Wanted: the piece that passes the load from a kitchen scale's removable platform into the weighing mechanism. 50,000 a year.

- It stands upright on a steel bracket, 3 mm thick, through a 5.6 mm hole, and must never work loose. Heights run from the bracket's top.
- The platform's plastic hub has a tapered socket, 7.5 mm across at height 18.5 and 11 mm at 4.5, with its floor at 20.5. The platform must sit without play and lift off by hand.
- Four pins stand round it; keep within 5.5 mm of the axis up to height 5.
- Under the bracket, 2.5 mm is free above a part that must not be touched.
- In use it carries 6 N up to 60 mm off its axis. A hand leaning on the platform may bring 50 N at 97 mm, on a corner, so 4.8 Nm.
- Damp kitchen air.

A platform without play that still lifts off points to a steep cone: 1:4, from 10.5 mm down to 7.5 over 12 mm. Its tip ends 1.5 mm below the socket's floor, so the cone always seats first.

I cold head the post from C10C steel and zinc plate it against damp. It is soft enough to be riveted: a 5.5 mm tail passes through the bracket and is set into a head 8 mm across and 1.2 mm high, which leaves 1.3 mm free below. The 10.5 mm shoulder seats on the bracket and holds the post square.

In use, 6 x 60 = 360 Nmm on the tail's 16.3 mm³ gives 22 MPa. Under the leaning hand it would be about 300 MPa if the tail worked alone. The clamped shoulder should take much of that, but the riveted joint has to be tested at 4.8 Nm.

The model, in OpenSCAD:

```openscad
// Post.

$fn = 96;

ARM_T = 3;
POST_D = 10.5;
POST_TIP = 7.5;
POST_H = 18.5;
CONE_H = 12;
TAIL_D = 5.5;
RIVET_D = 8;
RIVET_H = 1.2;

// Half the post's section above the bracket, from its tail to its tip.
function post_profile() = [
    [TAIL_D / 2, 0],
    [POST_D / 2, 0],
    [POST_D / 2, POST_H - CONE_H],
    [POST_TIP / 2, POST_H],
    [POST_TIP / 2 - 0.5, POST_H + 0.5],
    [0, POST_H + 0.5]
];

module post() {
    rotate_extrude()
        polygon(concat(
            [
                [0, -ARM_T - RIVET_H],
                [RIVET_D / 2, -ARM_T - RIVET_H],
                [RIVET_D / 2, -ARM_T],
                [TAIL_D / 2, -ARM_T]
            ],
            post_profile()
        ));
}

post();
```
